Inside a small geared servo drive, grease has to stay with the gears and out of the motor, and the rotor's front bearing needs a seat. One part between them should do both. Measured backward from the end of the ring gear, the housing's bore is 48 mm, and the motor's winding begins at 2.2 mm. The sealed bearing, 19 × 5 mm, lies from 2.2 to 7.2 mm and must slide, pushed back by a wave washer of 15 × 18.6 mm that works in a 1 mm gap in front of it. The rotor's ring, 26 mm inside, starts at 4.2 mm and turns round the bearing. A 6 mm shaft passes through the middle. We make 360 a year.

Only 2.2 mm lies between gear and winding, so the wall can be no more than a thin disc. I make it 1.2 mm thick, which leaves 1 mm to the winding. Its rim is 47.96 mm, a close fit in the housing, since that fit also centres the rotor.

The bearing sits in a boss behind the disc. At 22 mm outside it reaches into the rotor's ring with 2 mm to spare all round, so the bearing adds nothing to the drive's length. The seat is 19.02 mm, wide enough for the outer ring to slide under the washer's push. The disc's centre hole is 15 mm, so the washer has a ledge to press on and the shaft passes freely; the bearing's own seal closes the rest.

The loads are light, so 6061 will do. Rim and seat are turned in one chucking, because their common axis is what matters; then the part is held by its boss and faced.

The model, in build123d:

```python
"""Front shield S. The wall between gears and motor, with the sliding seat of the sealed front rotor bearing. It is bonded all round in the housing behind the ring gear,
and the bearings' preload pushes it onto that gear's end, z = 0."""

import math
from dataclasses import dataclass
from build123d import *

def polar(radius, angle):
    return radius * math.cos(math.radians(angle)), radius * math.sin(math.radians(angle))


def bolt_circle(pcd, count, start=0, z=0):
    return [Pos(*polar(pcd / 2, start + 360 * k / count), z) for k in range(count)]


LEAD_IN = 0.4
SLIP = 0.04
SEAT = 0.02


@dataclass(frozen=True)
class Size:
    """A joint module. Its axis is z, the housing's face is z = 0, the output looks up, and the cables leave toward +x."""
    name: str
    od: float
    bearing: tuple  # output bearing: bore, outside, width; the housing's pilot has its outside diameter
    m: float  # screws of both bolt circles
    mount: tuple  # the housing's bolt circle and count
    output: tuple  # the flange's bolt circle and count
    flange: float
    pilot: float
    plate: float  # thickness of the plate that carries it
    out: float  # height of the flange's face
    waist: float = 0
    face: float = 0  # the housing's front wall
    under: float = 0  # underside of the flange's head
    hexagon: float = 0  # the carrier's stub
    teeth: tuple = ()  # face width of each planet stage, the output stage first
    motor: tuple = ()  # stator outside, stack, end winding, stator bore, rotor bore, bare rim
    torque: tuple = ()  # the motor's rated and peak N m
    cover_m: float = 0
    centre_m: float = 0  # the screw that draws flange and carrier onto the bearing's inner ring
    lock: float = 0  # thread of the ring that clamps the outer ring
    pinned: bool = False  # a dowel on the bolt circle clocks the housing on its plate

    case = property(lambda s: s.name + " long" * (len(s.teeth) > 2))
    gear = property(lambda s: LOCK_ROOM + sum(s.teeth) + CARRIER_PLATE * (len(s.teeth) - 1) + GEAR_PLAY)
    nose = property(lambda s: -s.face - s.gear)
    lock_end = property(lambda s: 0.3 - s.face)
    stub = property(lambda s: s.face + s.out - FLANGE_WEB - 0.5)
    stack_top = property(lambda s: s.nose - FRONT_WALL - COIL_GAP - s.motor[2])
    stack_end = property(lambda s: s.stack_top - s.motor[1])
    end = property(lambda s: s.stack_end - 8)
    collar = property(lambda s: COVER_LUG + RAMP * (s.od - s.waist))
    ring = property(lambda s: s.motor[0] - 2)
    pitch = property(lambda s: s.ring - 5)
    mount_spots = property(lambda s: bolt_circle(*s.mount, 180 / s.mount[1]))
    pin_spots = property(lambda s: [Pos(-s.mount[0] / 2, 0)] * s.pinned)
    output_spots = property(lambda s: bolt_circle(*s.output, 0, s.out))
    dowel_spot = property(lambda s: Pos(*polar(s.output[0] / 2, 180 / s.output[1]), s.out))
    cover_spots = property(lambda s: bolt_circle((s.od + s.motor[0]) / 2, 3, 60, s.end))


SMALL = Size("S", 58, (25, 41, 8), 3, (50, 4), (30, 6), 36, 18, 6, 7, 52.6, 9, -0.5, 15, (5, 3), (50, 14, 4, 35, 26, 1.6), (0.42, 1.2), 2, 5, 45)
CARRIER_PLATE = 1.5
GEAR_PLAY = 0.3
FRONT_WALL, COIL_GAP = 1.2, 1  # the front shield, and its gap to the potted winding
LOCK_ROOM = 3
FLANGE_WEB = 3
ROTOR_BEARING = (10, 19, 5)  # 6800
WAVE_WASHER, WAVE_ROOM = (15, 18.6, 0.2, 1.4), 1  # bore, outside, thickness and height; the gap that it works in
COVER_LUG, RAMP = 7, 0.75  # the housing's length round the cover's screws; its ramps' length to their step in diameter


def outline(points):
    """A sketch through corners (x, y), or (x, y, radius) where they are rounded."""
    stops = []
    for before, here, after in zip(points[-1:] + points[:-1], points, points[1:] + points[:1]):
        p = Vector(here[:2])
        a, b = (Vector(before[:2]) - p).normalized(), (Vector(after[:2]) - p).normalized()
        if len(here) < 3:
            stops.append([p])
            continue
        half = math.acos(a.dot(b)) / 2
        leg = here[2] / math.tan(half)
        stops.append([p + a * leg, p + (a + b).normalized() * (here[2] / math.sin(half) - here[2]), p + b * leg])
    return closed(stops)


def closed(stops):
    edges = []
    for here, after in zip(stops, stops[1:] + stops[:1]):
        edges += [Edge.make_three_point_arc(*here)] if len(here) == 3 else []
        edges += [Edge.make_line(here[-1], after[0])] if (here[-1] - after[0]).length > 1e-6 else []
    face = Face(Wire(edges))
    return face if face.normal_at().Z > 0 else -face


def turned(points, mode=Mode.ADD):
    """Revolves a profile of (diameter, z) about z; a third number chamfers that corner."""
    corners, profile = [Vector(p[0] / 2, p[1]) for p in points], []
    for k, (p, here) in enumerate(zip(points, corners)):
        profile += [here + (q - here).normalized() * p[2] for q in (corners[k - 1], corners[(k + 1) % len(corners)])] if len(p) > 2 else [here]
    return revolve(Plane.XZ * outline([(p.X, p.Y) for p in profile]), Axis.Z, mode=mode)


s = SMALL

_, seat, width = ROTOR_BEARING
rim, end = s.ring - SLIP, -FRONT_WALL - WAVE_ROOM - width
with BuildPart() as shield:
    turned([(WAVE_WASHER[0], 0), (rim, 0, 0.3), (rim, -FRONT_WALL), (seat + 3, -FRONT_WALL), (seat + 3, end), (seat + SEAT, end, LEAD_IN), (seat + SEAT, -FRONT_WALL), (WAVE_WASHER[0], -FRONT_WALL)])

result = shield.part
```
